This piece carries the two live copper feet of a 400 V knife switch on an earthed steel panel, indoors, and must hold every live head 8 mm off that panel; 30,000 are needed a year. Measured from its centre, four M5 panel screws sit at ±20 mm across and ±70 mm along, and two M8 terminal bolts at ±55 mm along, each with a hexagon neck 13 mm across flats and 4 mm long under the foot, then a flange 18 mm across and 2 mm thick, held against 10 N·m. Two M5 screws come up from below at ±30 mm along, offset 8.5 mm to opposite sides (seen from above, each to the right when looking from its terminal bolt to the centre), with heads 11.8 mm across and 2.75 mm high, into 7 mm collars that stand 1 mm below the feet; the footprint may be 180 x 70 mm.

The live heads set the thickness: 4 mm of neck, 2 mm of flange and 8 mm of air make 14 mm. I compression mould it in electrical-grade melamine, which resists tracking and suits this many open pockets, all along the pull with 1 degree of draft.

The web over each bolt flange is 3.8 mm, 0.2 mm less than the neck, so the terminal nut clamps metal and not plastic. Hexagonal holes of 13.2 mm keep the bolts from turning. The screw heads bear on webs of 3.2 mm, and recesses 7.6 mm wide and 1.3 mm deep take the collars.

Each pocket leaves 1.5 mm round its head, which gives at least 11.7 mm of creepage to the panel. Counterbores of 15 mm, 8 mm deep, sink the panel screws. Elsewhere the underside is cored 9 mm deep to avoid thick sections, with ribs left across it. That alone would leave a lump beside each foot screw's pocket, solid through all 14 mm and about 19 mm across, which would cure slowly and might crack. So each has a core 9 mm wide across, 19 mm long and 9 mm deep, centred level with the screw and 8.5 mm to the other side of the centre line; this leaves walls of about 5 mm. Each end would have a lump too, between the panel screws' counterbores, solid through all 14 mm, about 14 mm along and 25 mm across. It has a core 15 mm across, 4 mm along and 9 mm deep, centred on the centre line 73 mm from the base's centre, which again leaves about 5 mm all round. The thickest spots left are about 12.5 mm across, each between a bolt's pocket, its foot screw's pocket and the side core. With 5 mm walls a separate core there could be only 2.5 mm wide, too slender to mould 9 mm deep. The side core could be widened into them, but spots of about 11 mm would remain beside the bolts' pockets across the centre line, so little would be gained; they stay solid and set the cure time. The outside is 160 x 60 mm.

CAD program (FreeCAD, mm):

```python
"""Base."""

import math

import FreeCAD as App
import Part
from FreeCAD import Vector

DRAFT = 1
BASE_L, BASE_W, BASE_T = 160, 60, 14
BASE_CORNER, BASE_EDGE = 1, 0.5
MOUNT_X, MOUNT_Y, MOUNT_D = 40, 140, 5.5  # four M5 panel screws
MOUNT_BORE_D, MOUNT_BORE_DEPTH = 15, 8
BOLT_WEB, SCREW_WEB, HEAD_GAP = 3.8, 3.2, 1.5  # moulding left over each head; air round it
WALL, RIB_PITCH, CORE_R = 5, 36, 1.5  # cored and ribbed underside
SCREW_CORE_W, SCREW_CORE_L = 9, 19  # across the centre line from each foot screw's pocket
END_CORE_W, END_CORE_L, END_CORE_Y = 15, 4, 73  # between the counterbores at each end
BOLT_NECK_AF, BOLT_NECK_PLAY = 13, 0.2  # keyed in the base against turning, and longer than the web is thick
FLANGE_D = 18
TERMINAL_Y, POST_Y = 55, 30
SCREW_HOLE = 5.5
BAR_T = 2
SCREW_X = 8.5
SCREW_D = 5
COLLAR_H, COLLAR_PLAY = 1, 0.6  # a collar drawn down from the foot into the base lengthens the foot's M5 thread
SCREW_FLANGE_D = 11.8
COLLAR_D = SCREW_D + BAR_T

bolts = [(0, side * TERMINAL_Y) for side in (-1, 1)]
screws = [(-side * SCREW_X, side * POST_Y) for side in (-1, 1)]
spine = 2 * SCREW_X + SCREW_FLANGE_D + 2 * HEAD_GAP + WALL
slope = math.tan(math.radians(DRAFT))


def drafted_block(width, length, corner_r, height):
    """Block with rounded corners, centred on the origin and narrowing upwards."""
    x, y = width / 2 - corner_r, length / 2 - corner_r
    up = Vector(0, 0, 1)
    rim = Part.Face(Part.makePolygon([
        Vector(0, 0, 0),
        Vector(corner_r, 0, 0),
        Vector(corner_r - height * slope, 0, height),
        Vector(0, 0, height),
        Vector(0, 0, 0),
    ]))
    block = Part.makeBox(2 * x, 2 * y, height, Vector(-x, -y, 0))
    pieces = []
    for centre, angle, side in (
        (Vector(x, y, 0), 0, Vector(0, -2 * y, 0)),
        (Vector(-x, y, 0), 90, Vector(2 * x, 0, 0)),
        (Vector(-x, -y, 0), 180, Vector(0, 2 * y, 0)),
        (Vector(x, -y, 0), 270, Vector(-2 * x, 0, 0)),
    ):
        section = rim.rotated(Vector(0, 0, 0), up, angle).translated(centre)
        pieces.append(section.revolve(centre, up, 90))
        pieces.append(section.extrude(side))
    return block.multiFuse(pieces).removeSplitter()


base = drafted_block(BASE_W, BASE_L, BASE_CORNER, BASE_T)
top_edges = [e for e in base.Edges if all(v.Z > BASE_T - 1e-5 for v in e.Vertexes)]
base = base.makeFillet(BASE_EDGE, top_edges)

side_core_w = (BASE_W - 2 * WALL - spine) / 2
side_core_x = (spine + side_core_w) / 2
mid_core_l = RIB_PITCH - WALL
outer_core_start = (RIB_PITCH + WALL) / 2
outer_core_end = (MOUNT_Y - MOUNT_BORE_D - 2 * WALL) / 2
outer_core_l = outer_core_end - outer_core_start
outer_core_y = (outer_core_start + outer_core_end) / 2

cores = [(0, 0, spine - 2 * WALL, mid_core_l)]
for side in (-1, 1):
    cores.append((side * side_core_x, 0, side_core_w, mid_core_l))
    for end in (-1, 1):
        cores.append((side * side_core_x, end * outer_core_y, side_core_w, outer_core_l))
cores += [(-x, y, SCREW_CORE_W, SCREW_CORE_L) for x, y in screws]
cores += [(0, y, END_CORE_W, END_CORE_L) for y in (-END_CORE_Y, END_CORE_Y)]
for x, y, width, length in cores:
    core = drafted_block(width, length, CORE_R, BASE_T - WALL)
    base = base.cut(core.translated(Vector(x, y, 0)))

mounts = [(i * MOUNT_X / 2, j * MOUNT_Y / 2) for i in (-1, 1) for j in (-1, 1)]
for x, y in mounts:
    bore_r = MOUNT_BORE_D / 2
    base = base.cut(Part.makeCone(
        bore_r - MOUNT_BORE_DEPTH * slope, bore_r, MOUNT_BORE_DEPTH,
        Vector(x, y, BASE_T - MOUNT_BORE_DEPTH),
    ))
    base = base.cut(Part.makeCone(
        MOUNT_D / 2, MOUNT_D / 2 + BASE_T * slope, BASE_T, Vector(x, y, 0)
    ))

for places, head_d, web in ((bolts, FLANGE_D, BOLT_WEB), (screws, SCREW_FLANGE_D, SCREW_WEB)):
    pocket_r = head_d / 2 + HEAD_GAP
    depth = BASE_T - web
    for x, y in places:
        base = base.cut(Part.makeCone(
            pocket_r + depth * slope, pocket_r, depth, Vector(x, y, 0)
        ))

collar_r = (COLLAR_D + COLLAR_PLAY) / 2
collar_depth = COLLAR_H + COLLAR_PLAY / 2
for x, y in screws:
    base = base.cut(Part.makeCone(
        collar_r - collar_depth * slope, collar_r, collar_depth,
        Vector(x, y, BASE_T - collar_depth),
    ))

# the hexagons are drawn at the underside, where the draft has opened them
neck_af = BOLT_NECK_AF + BOLT_NECK_PLAY + 2 * BASE_T * slope
rings = []
for af, z in ((neck_af, 0), (BOLT_NECK_AF + BOLT_NECK_PLAY, BASE_T)):
    neck_r = af / 2 / math.cos(math.radians(30))
    rings.append([
        Vector(neck_r * math.cos(math.radians(a)), neck_r * math.sin(math.radians(a)), z)
        for a in range(0, 360, 60)
    ])
lower, upper = rings
outlines = [lower, upper]
for i in range(6):
    j = (i + 1) % 6
    outlines.append([lower[i], lower[j], upper[j], upper[i]])
neck = Part.Solid(Part.Shell([
    Part.Face(Part.makePolygon(points + points[:1])) for points in outlines
]))
for x, y in bolts:
    base = base.cut(neck.translated(Vector(x, y, 0)))

for x, y in screws:
    base = base.cut(Part.makeCone(
        SCREW_HOLE / 2 + BASE_T * slope, SCREW_HOLE / 2, BASE_T, Vector(x, y, 0)
    ))

result = base
Part.show(result)
```
